The outlet of a reagent dispenser is closed by a screw cap that must not get lost. The tether keeps the cap on the spout while it is off the thread. All sizes are in mm, with reach from the pump's axis and height from the bottle's rim.
- Peg on the spout: reach 75.5, neck Ø2.6 between heights 16.9 and 18, head Ø3.5 below. There is room of radius 6.8 round it.
- Cap: upright axis at reach 136. Its groove is Ø10.6, from height 14.4 to 15.6, with a lip of Ø11.4 below. The cap turns freely in the tether.
- To clear the outlet tube, the cap goes 19.5 straight down. It then swings aside about the peg.
- Both ends are fitted by hand, from below.
- It meets drips of 20% hydrochloric acid and ethanol, and steam at 121 °C.
- Yearly need: 20,000.

The cap has to drop 19.5 mm before it can swing away, and a strap of fixed length would hold it back. The eyes are 60.5 mm apart and start 2.4 mm apart in height. With the cap down, the distance is √(60.5² + 21.9²) = 64.3 mm, which is 3.8 mm more. The peg's eye is therefore a slot with 4 mm of travel.

The tether is one PP moulding, 0.8 mm thick. PP stands the drips and steam, and at this thickness it bends easily. The strap is 3 mm wide and slopes between two level ends, so that each eye lies flat in its place.

The slot is 2.8 mm wide: free on the 2.6 mm neck, but narrower than the 3.5 mm head. The cap's eye has a 10.8 mm bore, 0.1 mm clear of the groove all round, so the cap can turn. It stretches by 0.6 mm to pass the lip.

The part in build123d (millimetres):

```python
"""Tether."""

from build123d import *

PLAY = 0.2
PEG_AT = 75.5
PEG_D = 2.6
PEG_H = 17
EYE_D = 5.2
TETHER_SLACK = 4
BEND_AT = 119.5
BEND_R = 16.5
TIP_AT = BEND_AT + BEND_R
CAP_GROOVE = 14.4
CAP_GROOVE_D = 10.6
CAP_GROOVE_W = 1.2
TETHER_T = 0.8
CUT = Mode.SUBTRACT
SIDE = Plane((0, 0, 0), x_dir=(0, -1, 0), z_dir=(-1, 0, 0))  # sketches in (reach, height)


def level(height=0):
    """Sketch plane (radius, reach) about an axis along the spout."""
    return Plane((0, 0, height), x_dir=(1, 0, 0), z_dir=(0, 0, -1))


def sketch(plane, *corners):
    """A face through corners (u, v), or (u, v, radius) where they are rounded."""
    with BuildSketch(plane) as face:
        Polygon(*[c[:2] for c in corners], align=None)
        for u, v, radius in (c for c in corners if len(c) == 3):
            fillet(face.vertices().sort_by_distance((u, v, 0))[0], radius)
    return face.sketch


def tether_side(above, below):
    """The tether seen from the side: two level eyes and the strap between them."""
    eye = CAP_GROOVE + (CAP_GROOVE_W - TETHER_T) / 2
    line = [(0, PEG_H), (PEG_AT + 5, PEG_H), (TIP_AT - 9, eye), (2 * TIP_AT, eye)]
    return sketch(SIDE, *[(u, v - below) for u, v in line], *[(u, v + above) for u, v in line[::-1]])


with BuildPart() as p:
    with BuildSketch(level()):
        with Locations((0, (PEG_AT + TIP_AT) / 2)):
            Rectangle(3, TIP_AT - PEG_AT)
        with Locations((0, PEG_AT - TETHER_SLACK / 2)):  # slides on the peg as the cap comes off
            SlotCenterToCenter(TETHER_SLACK, EYE_D, rotation=90)
            SlotCenterToCenter(TETHER_SLACK, PEG_D + PLAY, rotation=90, mode=CUT)
        with Locations((0, TIP_AT)):
            Circle(7)
            with Locations((0, 7)):  # tab
                Circle(1.5)
            Circle((CAP_GROOVE_D + PLAY) / 2, mode=CUT)
    extrude(amount=-30)
    extrude(tether_side(TETHER_T, 0), 10, both=True, mode=Mode.INTERSECT)

result = p.part
```
